Under a mower's deck, a belt runs from the engine's pulley to a generator's, just above the spinning blades. It needs a cover that keeps grass off it. Positions are from the crankshaft's axis, rearward, and down from the deck's underside.

- Pulleys: 140 mm at the axis and 73 mm at 296 mm, the second sliding 10 mm either way. The belt adds 3 mm of radius. Both lie 7 to 37 mm down.
- The cutter's 46 mm hub goes down through the cover.
- Generator bolts: heads 18 mm across at 230 and 362 mm, 66 mm to each side, sliding too.
- Engine bolts: at 90 mm fore and aft, 90 mm to each side, with 22 mm flanges and 15 mm hexagons.
- The ends of the blades' bolts pass 55 mm down on a 240 mm radius.
- M6 threads in the deck: at 205 and 350 mm, 93 mm to each side.
- A socket must reach the generator's shaft nut with the cover on. The nut is M12, 18 mm across flats, and the shaft ends 47 mm down.

The cover has to fit between the pulleys, 37 mm down, and the blade bolts at 55 mm. A pan with its underside at 47 mm stays 8 mm from the pulleys and 8 mm from the bolts.

I bend it from 2 mm S235. It is 160 mm wide, so the belt has 5 mm on each side at the large pulley. It runs from 80 mm ahead of the axis to 390 mm behind, which takes in the generator's bolts at the end of their slide.

Flanges for the four M6 bolts run only along the rear 200 mm. Further forward they would meet the engine bolts. There the sides stop 6 mm below the deck and pass under those bolts' flanges, 1 mm from their hexagons.

The floor has a 54 mm hole round the cutter's hub, with 4 mm of gap, and a 30 x 50 mm slot for the socket and the shaft's end, long enough for the generator's slide. The corners are notched for bending and stay unwelded. Powder coat finishes it.

The model, in CadQuery:

```python
"""Belt guard. x across and y rearward from the crankshaft's axis, z up; the deck's underside is at z = 209."""

from math import atan2, cos, degrees, radians, sin
import cadquery as cq

SIDES = (1, -1)  # left, right
PLATE = 4
LIGHT_PLATE = 3
SHEET = 2
CLEAR = {3: 3.4, 4: 4.5, 5: 5.5, 6: 6.6, 8: 9, 10: 11, 12: 12.5}  # holes for bolts
DECK_Z = 212
ENGINE_Z = DECK_Z + PLATE
PULLEY_TOP = ENGINE_Z - 14
PULLEY_W = 30
GENERATOR_Y = 296
GENERATOR_SLIDE = 20
GUARD_HALF, GUARD_LOW, GUARD_FRONT, GUARD_REAR = 80, PULLEY_TOP - PULLEY_W - 10, -80, 390
GUARD_BOLTS = [(s * (GUARD_HALF + 13), y) for y in (205, 350) for s in SIDES]
HUB_D = 46


def polar(r, angle, centre=(0, 0)):
    return (centre[0] + r * cos(radians(angle)), centre[1] + r * sin(radians(angle)))


def heading(a, b):
    return degrees(atan2(b[1] - a[1], b[0] - a[0]))


def folded(plane, path, t, r, length):
    """Bent sheet: one face follows the path, the metal lies to its right, r is the inside radius."""
    ways = [heading(a, b) for a, b in zip(path, path[1:])]
    face, back, bends = [], [], []
    for point, before, after in zip(path, ways[:1] + ways, ways + ways[-1:]):
        turn = (after - before + 180) % 360 - 180
        behind = polar(t / cos(radians(turn / 2)), before + turn / 2 - 90, point)
        face.append(point)
        back.append(behind)
        if turn:
            bends += [(point, r + t * (turn < 0)), (behind, r + t * (turn > 0))]
    sheet = cq.Workplane(plane).polyline(face + back[::-1]).close().extrude(length)
    for (u, v), radius in bends:
        middle = plane.toWorldCoords((u, v, length / 2)).toTuple()
        sheet = sheet.edges(cq.selectors.NearestToPointSelector(middle)).fillet(radius)
    return sheet


top, brim, relief = DECK_Z - LIGHT_PLATE - SHEET, GUARD_HALF + 23, 2 * SHEET + 2
across = [(brim, top), (GUARD_HALF, top), (GUARD_HALF, GUARD_LOW), (-GUARD_HALF, GUARD_LOW), (-GUARD_HALF, top), (-brim, top)]
along = [(GUARD_REAR, top), (GUARD_REAR, GUARD_LOW), (GUARD_FRONT, GUARD_LOW), (GUARD_FRONT, top)]

# keeps the grass off the belt
rear = cq.Plane.named("XZ", origin=(0, GUARD_REAR - relief, 0))
side = cq.Plane.named("YZ", origin=(relief - GUARD_HALF, 0, 0))
trough = [(x, min(z, top - 2 * SHEET)) for x, z in across[1:-1]]
guard = (
    folded(rear, across, SHEET, SHEET, 200)
    .union(folded(rear, trough, SHEET, SHEET, GUARD_REAR - GUARD_FRONT - 2 * relief))
    .union(folded(side, along, SHEET, SHEET, 2 * (GUARD_HALF - relief)))
)

floor = cq.Workplane("XY", origin=(0, 0, GUARD_LOW))
guard = (
    guard
    .cut(floor.circle(HUB_D / 2 + 4).extrude(SHEET))
    .cut(floor.center(0, GENERATOR_Y).slot2D(GENERATOR_SLIDE + 30, 30, 90).extrude(SHEET))
    .cut(cq.Workplane("XY").pushPoints(GUARD_BOLTS).circle(CLEAR[6] / 2).extrude(DECK_Z))
)

result = guard
```
